Please design the insulating body of a three-way outlet block. Datum: the panel's front face and the window's centre.

- Three IEC 60320 C13 faces, 23.6 mm apart, earth toward the inlet end: core 23 x 15.8 x 18 mm in a 30.6 x 22 mm groove.
- Painted steel panel, 1.54 to 1.82 mm thick. Window 71.9 x 33.1 mm, its inlet-end corners cut by 3.5 mm. The block enters from the front, one way only, without rattling.
- Three sprung contact rails, 7 mm apart across, the middle one 4 mm nearer the inlet. Each is 5.6 mm wide and 62.4 mm long, with 7 mm wide leaves at every outlet. Their rims bear 15.4 mm behind the datum, their backs lie at 18.0 mm.
- A 68.2 x 21.4 x 2 mm retainer, its back at 23.2 mm, with three 4 mm catches on each long side, 11.5 mm from centre.

A plug pulls with up to 50 N and pushes with 60 N. The outer two rails are live at 230 V and carry 10 A; the middle one is earth. We use 100,000 a year.

Live contacts at 10 A ask for a flame-retardant insulator that can also flex, so this is PA6 V0, injection moulded. The cores are hollowed from behind to 1.5 mm walls, with 1.2 mm partitions that run on as ribs between the rails. Round hollows relieve the flange's thick corners.

A 74 x 35 x 4 mm flange takes the push. Against the pull, each outlet has two snap arms, 7 mm wide, rooted 12 mm behind the flange. Their 30 degree faces press on the panel's rear edge and take up its varying thickness. A flat land 2.1 mm behind the flange clears the thickest panel and catches if the slope slips.

Eight crush ribs fill the window. Full corners at the far end foul the window's cut ones if the block is reversed. Slits beside the retainer's catch windows free small lugs, which spring outward as it enters. Slides in the mould form the arms and those windows.

CAD program (FreeCAD, mm):

```python
"""Outlet body."""

import FreeCAD as App
import Part
from FreeCAD import Vector
from math import degrees, radians, sqrt, tan

SHEET = 1.5
OUTLET_PITCH = 23.6
OUTLETS = [-OUTLET_PITCH, 0, OUTLET_PITCH]
BOSS, BOSS_H = (15.8, 23, 4.6, 3), 18
GROOVE = (22, 30.6, 6.2, 4)  # takes the shroud of a sheet E plug
POLE_PITCH, EARTH_OFF = 7, 4
POLES = [(EARTH_OFF / 2, POLE_PITCH), (-EARTH_OFF / 2, 0), (EARTH_OFF / 2, -POLE_PITCH)]  # an outlet's line, earth, neutral
DRAFT, ROOT_R, EDGE_R, CORE_BLEND = 0.5, 0.4, 0.3, 2.5
NIP = 0.04  # how far a face that presses is drawn into its seat
FLANGE_L, FLANGE_W, FLANGE_T = 74, 35, 4
SLOT_L, SLOT_W = 5.3, 2.7
CUP_WALL, CORE_WALL, FACE_T, FLOOR_T, PARTITION = 1, 1.5, 1.6, 1.4, 1.2
SHELL_L, SHELL_W = 2 * OUTLET_PITCH + GROOVE[0] + 2 * CUP_WALL, GROOVE[1] + 2 * CUP_WALL
GROOVE_Z = FLANGE_T - BOSS_H
FLOOR_Z = GROOVE_Z - FLOOR_T
ARM_X, ARM_W, ARM_ROOT, SLIT, BARB = 1, 7, 12, 1.2, 1.6  # snap arms
BARB_SLOPE, BARB_LAND = 30, SHEET + 0.6  # the slope draws the flange onto the panel; the land clears the thickest coated sheet while the arm is still bent
BOX_L, BOX_W, BOX_WALL, BOX_Z = 68.6, 21.8, 1.1, FLOOR_Z - 9.5  # the room for the rails, inside
RIB_Z = FLOOR_Z - 5.6
CORING_AT, CORING_D = (-10.4, 14.6), 3.2  # hollows behind the flange's thick corners
WINDOW_L, WINDOW_W = SHELL_L + 0.8, SHELL_W + 0.6  # with room for the coat
KEY_R = 2.5
CRUSH_R, CRUSH_L, CRUSH_X, CRUSH_Y = 0.7, 8, (-28.2, 31), 8  # crush ribs on the shell's sides and ends fill the window
RETAINER_T = 2
RETAINER_PLAY = 0.2
RETAINER_Z = RIB_Z - RETAINER_PLAY - RETAINER_T
CATCH_W = 4
LUG_W = 7.4
UP = Vector(0, 0, 1)


def keyed(along, across, cut, radius, grow=0, blend=0):
    """An IEC 60320 outline, its two cut corners on the earth side."""
    x, y = along / 2 + grow, across / 2 + grow
    cut, radius = cut + grow * (2 - sqrt(2)), radius + grow
    return [
        (x, -y, radius),
        (x, y, radius),
        (cut - x, y, blend),
        (-x, y - cut, blend),
        (-x, cut - y, blend),
        (cut - x, -y, blend),
    ]


def rounded(length, width, radius=0):
    x, y = length / 2, width / 2
    return [(x, -y, radius), (x, y, radius), (-x, y, radius), (-x, -y, radius)]


def edges_at(shape, height):
    return [edge for edge in shape.Edges if abs(edge.CenterOfMass.z - height) < 0.001]


def drafted(outline, start, end, angle=DRAFT):
    """The outline at the height start, extruded to the height end and narrowing on the way.

    An outline lists its corners counterclockwise, each as x, y and radius.
    """
    inset = abs(end - start) * tan(radians(angle))
    corners = [Vector(x, y, 0) for x, y, _ in outline]
    faces, slants = [], []
    for i, corner in enumerate(corners):
        radius = outline[i][2]
        before = corner - corners[i - 1]
        after = corners[(i + 1) % len(corners)] - corner
        normals = [side.cross(UP).normalize() for side in (before, after)]
        mitre = (normals[0] + normals[1]) * (1 / (1 + normals[0].dot(normals[1])))
        if radius:
            centre = corner - mitre * radius
            ends = [
                (centre + n * radius + UP * start, centre + n * (radius - inset) + UP * end)
                for n in normals
            ]
            turn = degrees(before.getAngle(after))
            faces.append(Part.makeLine(*ends[0]).revolve(centre, UP, turn))
        else:
            ends = [(corner + UP * start, corner - mitre * inset + UP * end)] * 2
        slants.append(ends)
    for here, there in zip(slants, slants[1:] + slants[:1]):
        (a, b), (d, c) = here[1], there[0]
        faces.append(Part.Face(Part.makePolygon([a, d, c, b, a])))
    sides = Part.makeCompound(faces)
    for height in (start, end):
        rim = Part.sortEdges(edges_at(sides, height))[0]
        faces.append(Part.Face(Part.Wire(rim)))
    return Part.makeSolid(Part.makeShell(faces))


def block(length, width, height, x, z):
    return Part.makeBox(length, width, height, Vector(x - length / 2, -width / 2, z))


def placed(shape, points):
    return [shape.translated(Vector(x, y, 0)) for x, y in points]


def at_outlets(shapes, outlets=OUTLETS):
    return [shape.translated(Vector(x, 0, 0)) for x in outlets for shape in shapes]


def grooves():
    groove = drafted(keyed(*GROOVE), FLANGE_T, GROOVE_Z)
    return at_outlets([groove.makeFillet(ROOT_R, edges_at(groove, GROOVE_Z))])


def pockets():
    """Three pockets in each core, one for each pair of leaves."""
    partition = drafted(rounded(BOSS[0], PARTITION), FLOOR_Z, FLANGE_T - FACE_T, -DRAFT)
    hollow = drafted(keyed(*BOSS, grow=-CORE_WALL), FLOOR_Z, FLANGE_T - FACE_T)
    return at_outlets([hollow.cut(placed(partition, between_poles))])


def rail_room():
    return drafted(rounded(BOX_L, BOX_W, 0.6), BOX_Z, FLOOR_Z)


def catch_windows(reach):
    return at_outlets(
        [block(CATCH_W + 2 * RETAINER_PLAY, 2 * reach, RETAINER_T + 2 * RETAINER_PLAY, 0, RETAINER_Z + NIP)]
    )


inside, crest, slope = (SHELL_W - CUP_WALL) / 2, SHELL_W / 2 + BARB, tan(radians(BARB_SLOPE))
tip, land = (WINDOW_W - SHELL_W) / 2 * slope - SHEET, WINDOW_W / 2 + (BARB_LAND - SHEET) / slope

core = drafted(keyed(*BOSS, blend=CORE_BLEND), GROOVE_Z, FLANGE_T)  # IEC 60320 C13

# the last cup has the tighter corners that key the shell in its window
cups = (
    [drafted(rounded(SHELL_L, BOX_W + 2 * BOX_WALL + 0.6), 0, FLOOR_Z)]
    + at_outlets([drafted(keyed(*GROOVE, grow=CUP_WALL), 0, FLOOR_Z)], OUTLETS[:2])
    + at_outlets([drafted(keyed(*GROOVE[:3], KEY_R - CUP_WALL, grow=CUP_WALL), 0, FLOOR_Z)], OUTLETS[2:])
)

crush_rib = Part.makeCone(
    CRUSH_R - CRUSH_L * tan(radians(2)), CRUSH_R, CRUSH_L, Vector(0, 0, -CRUSH_L)
)
side_crush = placed(
    crush_rib, [(x, s * (WINDOW_W / 2 + NIP - CRUSH_R)) for x in CRUSH_X for s in (-1, 1)]
)
end_crush = placed(
    crush_rib, [(-(WINDOW_L / 2 + NIP - CRUSH_R), y) for y in (-CRUSH_Y, CRUSH_Y)]
)
crush = side_crush + end_crush + [rib.rotated(Vector(0, 0, 0), UP, 180) for rib in end_crush]

coring_h = FLANGE_T - FACE_T
hollow_cone = Part.makeCone(CORING_D / 2, CORING_D / 2 - coring_h * tan(radians(3)), coring_h)
coring = placed(hollow_cone, [CORING_AT, (CORING_AT[0], -CORING_AT[1])])

between_poles = [(0, -POLE_PITCH / 2), (0, POLE_PITCH / 2)]
ribs = placed(drafted(rounded(BOX_L + BOX_WALL, PARTITION), FLOOR_Z, RIB_Z), between_poles)
slots = placed(drafted(rounded(SLOT_L, SLOT_W), FLANGE_T, FLANGE_T - FACE_T, 5), POLES)
slits = placed(
    drafted(rounded(SLIT + 0.2, FLANGE_W), BOX_Z, FLOOR_Z),
    [(-(LUG_W + SLIT) / 2, 0), ((LUG_W + SLIT) / 2, 0)],
)  # they free the lugs that hold the retainer

# slits that free the snap arms
arm_top = block(ARM_W, FLANGE_W, -tip, ARM_X, tip)
arm_slits = [
    block(SLIT, FLANGE_W, ARM_ROOT, ARM_X + s * (ARM_W + SLIT) / 2, -ARM_ROOT) for s in (-1, 1)
]

profile = [
    Vector(ARM_X - ARM_W / 2, y, z)
    for y, z in [
        (inside, 2 - ARM_ROOT),
        (crest, -BARB_LAND - 0.6),
        (crest, -BARB_LAND),
        (land, -BARB_LAND),
        (SHELL_W / 2, tip),
        (inside, tip),
    ]
]
barb = Part.Face(Part.makePolygon(profile + profile[:1])).extrude(Vector(ARM_W, 0, 0))
barbs = [barb, barb.mirror(Vector(0, 0, 0), Vector(0, 1, 0))]

box = drafted(rounded(BOX_L + 2 * BOX_WALL, BOX_W + 2 * BOX_WALL, BOX_WALL), FLOOR_Z, BOX_Z)
body = (
    drafted(rounded(FLANGE_L, FLANGE_W, 0.8), 0, FLANGE_T, 1)
    .cut(at_outlets(coring))
    .fuse(cups)
    .fuse(crush)
    .fuse(box)
    .removeSplitter()
    .cut(rail_room())
    .cut(at_outlets(slits))
    .cut(catch_windows(SHELL_W / 2))
    .fuse(ribs)
    .cut(at_outlets([arm_top]))
    .cut(at_outlets(arm_slits))
    .fuse(at_outlets(barbs))
    .cut(grooves())
    .fuse(at_outlets([core]))
    .removeSplitter()
)
body = body.makeFillet(EDGE_R, edges_at(body, FLANGE_T))

floors = [face for face in body.Faces if abs(face.CenterOfMass.z - GROOVE_Z) < 0.01]
feet = [
    edge
    for floor in floors
    for wire in floor.Wires
    if not wire.isSame(floor.OuterWire)
    for edge in wire.Edges
]
body = body.makeFillet(ROOT_R, feet).cut(pockets()).cut(at_outlets(slots)).removeSplitter()

result = body
Part.show(result)
```
